A servo motor's stator is a ring of twelve teeth, each wound on its own before the ring is closed. Design the sheet from which the teeth are stacked.

- Datum: motor axis. The ring sits in an aluminium bore of 121, shrunk and bonded.
- The rotor is 67.9 across, with eight poles, and turns at up to 3000 rpm. Field in the gap about 0.95 T.
- Each tooth carries 129 turns, 0.664 over the enamel, on a 0.25 liner.
- An end insulator locates with a 2.8 mm peg, 55.5 from the axis on the tooth's centre line.
- Neighbouring teeth must locate each other, and the winding machine needs a hold on the back.
- Stacks are 56 long; their end sheets are a separate part.
- About 12 million sheets a year.

Eight poles at 3000 rpm magnetise the iron at 200 Hz, so it is laminated: 0.5 mm M400-50A, blanked on a fast press and bonded by its coating.

The tooth is 12 mm wide. A field that peaks at 0.95 T averages 0.79 T over its 18.1 mm pitch at the bore, so it carries 0.79 x 18.1 / 12 = 1.2 T. Beside it the slot offers about 87 mm² for 57 mm² of square-packed wire and the liner. The tip widens to 15.6 mm and leaves 2.4 mm between teeth; the wire need not pass there, because each tooth is wound alone.

The bore of 69.2 mm leaves 0.65 mm to the rotor. The back lies on a 121.08 mm circle, for a light shrink fit. One edge of the yoke has a rib of 1 mm radius and the other a groove with 0.05 mm of play, so identical sheets interlock. A groove in the back, 4.1 mm wide, gives the winding machine its hold.

The model, in CadQuery:

```python
"""Stator lamination."""

from math import cos, radians, sin, tan
import cadquery as cq

STATOR_D = 121
SLOTS = 12
SHEET_T = 0.5
STATOR_BORE, STATOR_SHRINK = 69.2, 0.08  # the shrink centres the ring; retaining compound holds it and passes its heat when the housing is hot
BACK_GROOVE_W, BACK_GROOVE_DEPTH = 4.1, 2
TOOTH_W, TIP_W, NECK_R, TIP_ANGLE, YOKE_R, SLOT_R = 12, 15.6, 37.5, 40, 52, 0.75
JOINT_R, JOINT_RIB, JOINT_PLAY, PEG_R, PEG_HOLE = 57, 1, 0.05, 55.5, 3


def slope(length, degrees):
    return length * tan(radians(degrees))


def polar(r, degrees):
    """A point r out along a ray."""
    a = radians(degrees)
    return r * cos(a), r * sin(a)


half, y, tip_y = 180 / SLOTS, TOOTH_W / 2, TIP_W / 2
tip_x = NECK_R - slope(tip_y - y, 90 - TIP_ANGLE)
side = [
    (STATOR_BORE / 2 - 3, tip_y),
    (tip_x, tip_y),
    (NECK_R, y),
    (YOKE_R, y),
    (YOKE_R, slope(YOKE_R, half)),
    polar(STATOR_D / 2 + 5, half),
]
tip_corners = cq.selectors.BoxSelector((tip_x - 0.1, -tip_y - 0.1, -1), (tip_x + 0.1, tip_y + 0.1, 1))
slot_corners = cq.selectors.BoxSelector((NECK_R - 0.1, -y - 0.1, -1), (YOKE_R + 0.1, y + 0.1, 1))

ring = cq.Workplane("XY").circle((STATOR_D + STATOR_SHRINK) / 2).circle(STATOR_BORE / 2).extrude(SHEET_T)

# Groove by which the winding machine holds the stack, and the fixture clocks the ring in the housing
back_groove = (
    cq.Workplane("XY", origin=(STATOR_D / 2, 0, 0))
    .box(2 * BACK_GROOVE_DEPTH, BACK_GROOVE_W, SHEET_T, centered=(True, True, False))
    .edges("|Z")
    .fillet(0.3)
)

lamination = (
    cq.Workplane("XY")
    .polyline([(px, -py) for px, py in side] + side[::-1])
    .close()
    .extrude(SHEET_T)
    .edges("|Z")
    .edges(tip_corners)
    .fillet(0.3)
    .edges("|Z")
    .edges(slot_corners)
    .fillet(SLOT_R)
    .intersect(ring)
    # Rib and groove for the neighbours, hole for the stacking pin and the insulator's peg
    .moveTo(*polar(JOINT_R, half))
    .circle(JOINT_RIB)
    .extrude(SHEET_T)
    .moveTo(*polar(JOINT_R, -half))
    .circle(JOINT_RIB + JOINT_PLAY)
    .cutBlind(SHEET_T)
    .moveTo(PEG_R, 0)
    .circle(PEG_HOLE / 2)
    .cutBlind(SHEET_T)
    .cut(back_groove)
)

result = lamination
```
